Please design the arm that carries the left hip drive of a walking exoskeleton on the torso's two sliding bars.

Measure from the hip's pivot: x forward, y up, and sideways from the leg's mid-plane. The drive's flat side lies 18.5 mm inboard. It has four M6 threads at (−20, 61), (−49, 64), (−131, 35) and (−144, 75). The bars are 22 mm in diameter, run sideways at x = −175, y = 47 and 105, and leave you toward the torso. Each has an M8 thread in its end.

The patient's hip begins 45 mm inboard and the torso's beam at 46, so no screw head may stand out on that side. Round the pivot the drive carries a cover and a pad for that hip, 80 mm across, and the arm must pass clear of both. A 10 mm cable crosses from drive to beam and must stay off the patient too.

The arm takes 83 N m about the pivot and 100 N m of sideways tilt from the stance leg. 100 a year, indoors.

Two jobs set the shape: a thin plate beside the patient, and a deep grip on the bars. I mill both from one 7075 block.

The plate is 12.5 mm thick, from the drive's face to 31 mm inboard. M6 heads sink 6 mm into it. Between drive and bars it is about 67 mm high, and 100 N m of twist gives roughly 30 MPa there. Where the drive backs it, a pocket leaves a 4 mm skin to save weight.

At the rear the section grows to 36 mm. Each bar is pressed 26 mm deep and drawn home by an M8 screw from outside, whose head lies in a 4 mm counterbore. A pocket between the bores leaves 6 mm of wall round each.

The top edge has a straight, sloping length as wide as the plate, and the cable lies on that. Most inside corners have a radius of 6.6 mm or so for a stout cutter. The arm is tumbled and anodised.

CAD program (build123d, mm):

```python
"""Left pelvis arm."""

import functools
import math
from build123d import *

HIP_RANGE = (-20, 135)
CASE_HALF, PLATE = 16, 2.5
CASE_OUT = CASE_HALF + PLATE
CASE_LENGTH = 184
WALL_OUT = 35
BOSS_R = 24


class Hip:
    """The hip drive stands on the pelvis arm and leans back."""
    name, lean, offset, top = "Hip", 18, 72, 165
    crank, rod, bow, crank_angle = 42, 112, 7, 72
    cap_height, cap_round = 97, 13
    cap_screws = (-12,)


def polar(r, angle):
    return r * math.cos(math.radians(angle)), r * math.sin(math.radians(angle))


def turned(x, y, angle, *rest):
    c, s = polar(1, angle)
    return (x * c - y * s, x * s + y * c, *rest)


def on_pelvis(u, v, *rest):
    """A place in the hip drive's coordinates, in those of the pelvis arm; and the other way round."""
    return turned(-u, v, Hip.lean, *rest)


Hip.screws = [(-10, 29), (Hip.offset - 30, Hip.top - 12)]
Hip.dowels = [(24, 59), (Hip.offset - 21, Hip.top - 10)]
Hip.sensor_angle = 38
HIP_BOLTS = [(0, 64), (27, 76), (113.5, 74), (113.5, 116)]
HIP_EDGE = 30
EDGE_TILT = 5
BAR_X = -175
BAR_YS = (47, 105)
BAR_D = 22
BAR_IN_ARM = 26
ARM_IN, ARM_OUT = -31, 5


def outline(corners):
    """A face on the XY plane from corners (x, y), or (x, y, radius) where they are rounded."""
    points, ends = [Vector(c[0], c[1]) for c in corners], []
    for k, (p, c) in enumerate(zip(points, corners)):
        if len(c) < 3 or not c[2]:
            ends.append((p,))
            continue
        a, b = (points[k - 1] - p).normalized(), (points[(k + 1) % len(points)] - p).normalized()
        half = math.acos(a.dot(b)) / 2
        run = c[2] / math.tan(half)
        ends.append((p + a * run, p + (a + b).normalized() * (c[2] / math.sin(half) - c[2]), p + b * run))
    edges = []
    for here, after, p, q in zip(ends, ends[1:] + ends[:1], points, points[1:] + points[:1]):
        if len(here) == 3:
            edges.append(Edge.make_three_point_arc(*here))
        assert (after[0] - here[-1]).dot((q - p).normalized()) > -1e-6, f"radii overlap between {p} and {q}"
        if (after[0] - here[-1]).length > 1e-6:
            edges.append(Edge.make_line(here[-1], after[0]))
    face = Face(Wire(edges))
    return face if face.normal_at().Z > 0 else -face


def oblong(x0, y0, x1, y1, r=0):
    return [(x0, y0, r), (x1, y0, r), (x1, y1, r), (x0, y1, r)]


SIDE = Plane.XY  # sketch in x, y; thickness along z
Z = Vector(0, 0, 1)


def pad(corners, low, high, plane=SIDE, mode=Mode.ADD):
    """Extrudes an outline between two levels over a plane."""
    face = outline(corners) if isinstance(corners, list) else corners
    extrude(plane.offset(min(low, high)) * face, abs(high - low), dir=plane.z_dir, mode=mode)


def pocket(corners, low, high, plane=SIDE):
    pad(corners, low, high, plane, Mode.SUBTRACT)


def spun(profile, places=((0, 0, 0),), way=Z, mode=Mode.ADD):
    """Revolves a profile of (radius, height) at each place, with its height along way."""
    solid = Solid.revolve(Plane.XZ * outline(profile), 360, Axis.Z)
    add([Plane(tuple(p), z_dir=way) * solid for p in places], mode=mode)


def holes(places, way, d, depth, lead=0):
    """Plain holes that go in along way, with a lead-in chamfer if one is given."""
    mouth = [(d / 2 + lead, 0), (d / 2, lead)] if lead else [(d / 2, 0)]
    spun([(0, 0), *mouth, (d / 2, depth), (0, depth)], places, way, Mode.SUBTRACT)


CLEAR = {2.5: 2.9, 3: 3.4, 4: 4.5, 5: 5.5, 6: 6.6, 8: 9}


def stop_flank(angle, offset, along):
    """A place on a stop shoulder, which runs from the pivot at an angle and is offset to the left of that line."""
    return turned(along, offset, angle)


Hip.stops = [(90 - Hip.crank_angle - HIP_RANGE[0], 13.1, 23.5), (Hip.lean + 270 - HIP_RANGE[1], -14.1, 36)]
HIP_LUGS = [(Hip.offset + WALL_OUT, 128, 4), (120, 124, 5), (120, 66, 5), (Hip.offset + WALL_OUT, 62, 4)]
HIP_SHOULDER = [(*stop_flank(*Hip.stops[1][:2], 56), 4), (-37, 51, 12), (-8, 72, 30), (37, 92, 15)]
Hip.plate = [(37, Hip.top, 2), (107, Hip.top, 2), *HIP_LUGS, (107, Hip.top - CASE_LENGTH - 2, 3), turned(-24.5, -HIP_EDGE, EDGE_TILT, BOSS_R), (-26, 20, 20), *HIP_SHOULDER]
Hip.panel = [(40, 92, 4), (99, 112, 4), (99, -11, 4), (40, -17, 4), (32, 20, 20)]
ARM_SLOPE = [(78, 98, 10), (112, 131, 6)]  # the cable lies on the arm's top edge, so that nothing stands proud toward the patient


@functools.cache
def make_right_pelvis_arm():
    """Carries the hip drive on two guide bars. Drawn about the hip's pivot."""
    low, high = BAR_YS
    with BuildPart() as p:
        pad([(BAR_X - 18, low - 22, 16), (-120, 22, 30), (-40, 32, 20), (-9, 52, 10), on_pelvis(-12, 70, 10), on_pelvis(51, 98, 10), *(on_pelvis(*c) for c in ARM_SLOPE),
             (BAR_X + 18, high - 12, 7), (BAR_X + 18, high + 18, 16), (BAR_X - 18, high + 18, 16)], ARM_IN, -CASE_OUT)
        pad([(BAR_X - 18, low - 22 + 3, 16), (BAR_X + 18, low - 22 + 3, 16), (BAR_X + 18, high + 18, 16), (BAR_X - 18, high + 18, 16)], ARM_IN, ARM_OUT)
        pocket([(-108, 30, 6.6), (-41, 38, 6.6), (-30, 54, 6.6), (-59, 54, 3), (-59, 69, 6.6), (-108, 62, 6.6)], ARM_IN + 4, -CASE_OUT)
        pocket(oblong(BAR_X - 13, low + 17, BAR_X + 12, high - 17, 6.6), ARM_IN, ARM_OUT - 4)
        holes([(BAR_X, y, ARM_IN) for y in BAR_YS], Z, BAR_D, BAR_IN_ARM, 0.4)
        holes([(BAR_X, y, ARM_OUT) for y in BAR_YS], -Z, CLEAR[8], 10)
        holes([(BAR_X, y, ARM_OUT) for y in BAR_YS], -Z, 17, 4)
        bolts = [on_pelvis(u, v, ARM_IN) for u, v in HIP_BOLTS]
        holes(bolts, Z, CLEAR[6], -CASE_OUT - ARM_IN)
        holes(bolts, Z, 11, 6)
    return p.part


part = make_right_pelvis_arm()

with BuildPart() as twin:
    add(part)
    mirror(about=Plane.XY, mode=Mode.REPLACE)

result = twin.part
```
